There is an open pocket in the side of a robot arm's shoulder housing, where the cable harness turns a corner. It needs closing against rain and sand, with the 7 mm harness coming out through the closure.

Datum: the pocket's centre. The pocket is 58 mm long (x) and 22 mm wide (y), in a flat painted face. M3 threads sit at x = ±36, y = 0. The harness leaves at x = 7, y = 0, through a standard rubber grommet that wants a 14 mm hole in a 2 mm wall. The face ends at x = 46 and x = -51, and at y = 18; on the other side there is 29 mm before the next part.

Nothing loads it but the tug of the cable as the arm moves. It must come off for repairs. Quantity: 30 a year.

This is a lid, and the grommet sets its thickness: 2 mm sheet. I cut it by laser from 5052-H32 and paint it, which suits 30 a year and needs no tool.

At 84 × 30 mm it laps the pocket by 13 mm at the ends and 4 mm along the sides, enough for a film of non-setting sealant that still lets the lid come off. It stays inside the housing's face all round.

Two 3.4 mm holes at ±36 mm take the M3 screws, outside the pocket's ends. The 14 mm grommet hole sits 7 mm off centre, right over the harness, so the cable leaves straight and doesn't pull the grommet sideways. The corners are rounded to 4 mm, so they don't snag the moving cable loop.

The model, in CadQuery:

```python
"""Turret cover, the lid on the shoulder housing. X and Y are measured from the shoulder's axis, so the pocket's centre lies at (-3, 80); z = 0 is the face that meets the housing."""

import cadquery as cq

CLEAR = {3: 3.4}  # ISO 273 medium
GROMMET = dict(hole=14)
SHEET = 2
TURRET = dict(pocket=(-3, 80), cover=(84, 30), cover_screws=[(-39, 80), (33, 80)], grommet=(4, 80))

cover = (
    cq.Workplane("XY")
    .center(*TURRET["pocket"])
    .rect(*TURRET["cover"])
    .extrude(SHEET)
    .edges("|Z")
    .fillet(4)
)

screw_holes = cq.Workplane("XY").pushPoints(TURRET["cover_screws"]).circle(CLEAR[3] / 2).extrude(SHEET)
grommet_hole = cq.Workplane("XY").moveTo(*TURRET["grommet"]).circle(GROMMET["hole"] / 2).extrude(SHEET)

result = cover.cut(screw_holes).cut(grommet_hole)
```
